The elbow of a heavy robot arm turns on two tapered roller bearings. This piece keeps their inner rings apart and gives the grease seals a surface to run on.

- Datum: mid-plane of the elbow.
- Inner rings: 80 bore, inner faces nominally 114 either side. Their preload is set by the true distance, which varies from arm to arm.
- Pin through the middle: 79.98 across.
- Seals: seats 115 across in the turning housing, from 92 to 104 either side. The seal's shaft size is open.
- Clamping force along the pin: about 40 kN.
- Motion: the housing swings through 130° round the piece.
- Between the seals, cables loop past it.
- 400 a year.

Preload decides how this is made: both ends are ground to a length measured on each arm, nominally 228. It starts as C45 tube, turned all over.

The bore is 80.1, so it slides over the pin with 0.12 to spare. I choose 90 for the outside. That gives a wall of nearly 5 and leaves 12.5 of radial room for a lip seal in the 115 seat.

With 1 mm chamfers, each end bears on a ring from 82.1 to 88 across, or 790 mm². Under 40 kN that is 51 MPa, which C45 takes without creeping.

The outside is ground for the seal lips. I keep it one plain diameter from end to end, so it needs no step for grinding, and the cables meet no edge.

The part in CadQuery (millimetres):

```python
"""Elbow spacer."""

import cadquery as cq

ELBOW_BEARING_BORE = 80  # tapered roller bearing 32016
ELBOW_FACE = 159
ELBOW_SEAT_DEPTH = 45
SPACER_SEAL = (90, 115, 12)
CONE_Y = ELBOW_FACE - ELBOW_SEAT_DEPTH
EDGE = 1

# ground to the length that gives the pair its preload
result = (
    cq.Workplane("XY", origin=(0, 0, -CONE_Y))
    .circle(SPACER_SEAL[0] / 2)
    .circle((ELBOW_BEARING_BORE + 0.1) / 2)
    .extrude(2 * CONE_Y)
    .faces("|Z")
    .edges()
    .chamfer(EDGE)
)
```
